This is the cylinder and nose of an air-driven marking hammer, and a wearing part. Users unscrew it from below to change the pin. Zero is the shoulder that meets the holder, z up.

- The holder has an M18 x 1 thread, and an 18.4 mm seat in its lowest 5 mm for a 15.5 x 1.5 O-ring. Its ceiling is at z 13.5, with a 1.5 mm washer under it.
- The piston is 11.97 mm across and 10 high. Its top rests at z 12 and it strikes 8 mm down, onto a washer 12.2 mm across and 2 thick.
- A spring, 7.8 mm outside and 23 long, stands under the piston.
- The carbide pin is 3.175 mm, with its tip at z -44 at rest.

Air is at most 6 bar. Once the piston has gone 3 mm, the air over it must escape so that the spring can return it. Tightening is 5 N m, dry. 300 a year, plus spares.

Brass C360 turns cleanly and runs well against both the hard piston and the carbide pin, so one piece can be cylinder and pin guide. It also wears before they do.

The 12 mm bore runs from the top to z -8 and is 0.03 mm wider than the piston. Below it an 8.2 mm bore takes the spring to z -21. The last 16.5 mm guide the pin, inside a cone that narrows to 9 mm so the user can see the mark.

Four flutes, 0.8 mm deep, start at z 9. The piston's top passes them after 3 mm, and two 3 mm vents let the air out. A pin spanner fits the same vents.

The O-ring sits in a closed groove 16 mm across, which squeezes it 20 %. There the wall over a flute is only 1.2 mm. Tightening to 5 N m pulls about 1,630 N through roughly 76 mm², or 21 MPa.

The part in FreeCAD (millimetres):

```python
"""Sleeve."""

import FreeCAD as App
import Part
from FreeCAD import Vector

X, Z = Vector(1, 0, 0), Vector(0, 0, 1)
FRONT = Vector(0, -1, 0)
LEAD_IN = 0.5

SLEEVE_THREAD, SLEEVE_PITCH, SLEEVE_TOP, SLEEVE_RELIEF_D, SLEEVE_RELIEF_W = 18, 1, 12.1, 16.4, 1.6  # M18x1
SEAL_SEAT_D = 18.4
PILOT_D, PILOT_H = SEAL_SEAT_D - 0.05, 4
NECK_D, NECK_H, RING_D, RING_H, CONE_D, NOSE_D, CONE_H = 20, 2, 24, 6, 15.5, 9, 29.5
PISTON_D = 12
PISTON_Z = 2
STROKE = 8
PIN_D = 25.4 / 8
GROOVE_D = 16
GROOVE_Z = (1, 3)
STROKE_BUFFER = (8.2, PISTON_D + 0.2, 2)
FLUTE_D, FLUTE_DEPTH, FLUTE_Z, VENT_D, VENT_Z = 6, 0.8, (-5.5, 9), 3, -4.2  # the flutes open after 3 mm; the vents also take a pin spanner
SPRING_L = 23
SPRING_ROOM = 8.2
NOSE_Z, CYLINDER_Z = -NECK_H - RING_H - CONE_H, PISTON_Z - STROKE - STROKE_BUFFER[2]


def disc(d, ends, at=(0, 0)):
    return Part.makeCylinder(d / 2, ends[1] - ends[0], Vector(at[0], at[1], ends[0]))


def spin(profile):
    """Revolves a profile of (radius, z) about z."""
    points = [Vector(x, 0, z) for x, z in profile]
    face = Part.Face(Part.makePolygon(points + points[:1]))
    return face.revolve(Vector(0, 0, 0), Z, 360)


def sleeve_outside():
    ring, z = RING_D / 2, -NECK_H - RING_H
    return [(NOSE_D / 2, NOSE_Z), (CONE_D / 2, z), (ring - LEAD_IN, z), (ring, z + LEAD_IN), (ring, -NECK_H - LEAD_IN), (ring - LEAD_IN, -NECK_H), (NECK_D / 2, -NECK_H), (NECK_D / 2, 0),
            (PILOT_D / 2, 0), (PILOT_D / 2, PILOT_H), (SLEEVE_THREAD / 2, PILOT_H + SLEEVE_PITCH), (SLEEVE_THREAD / 2, SLEEVE_TOP - LEAD_IN), (SLEEVE_THREAD / 2 - LEAD_IN, SLEEVE_TOP)]


VENT_HOLES = [Part.makeCylinder(VENT_D / 2, RING_D / 2 - PISTON_D / 2 + 0.5, Vector(0, 0, VENT_Z) - way * (RING_D / 2), way) for way in (FRONT, X)]

r = PISTON_D / 2 + FLUTE_DEPTH - FLUTE_D / 2
sleeve = spin([(0, NOSE_Z), *sleeve_outside(), (0, SLEEVE_TOP)])
for d, ends in ((GROOVE_D, GROOVE_Z), (SLEEVE_RELIEF_D, (PILOT_H, PILOT_H + SLEEVE_RELIEF_W))):
    sleeve = sleeve.cut(disc(NECK_D, ends).cut(disc(d, ends)))
sleeve = sleeve.cut(disc(PISTON_D, (CYLINDER_Z, SLEEVE_TOP)))
sleeve = sleeve.cut(disc(SPRING_ROOM, (PISTON_Z - SPRING_L, 0)))
sleeve = sleeve.cut(disc(PIN_D + 0.03, (NOSE_Z, 0)))
for angle in (0, 90, 180, 270):
    sleeve = sleeve.cut(disc(FLUTE_D, FLUTE_Z, (-r, 0)).rotated(Vector(0, 0, 0), Z, angle))
for vent in VENT_HOLES:
    sleeve = sleeve.cut(vent)

result = sleeve.removeSplitter()
Part.show(result)
```
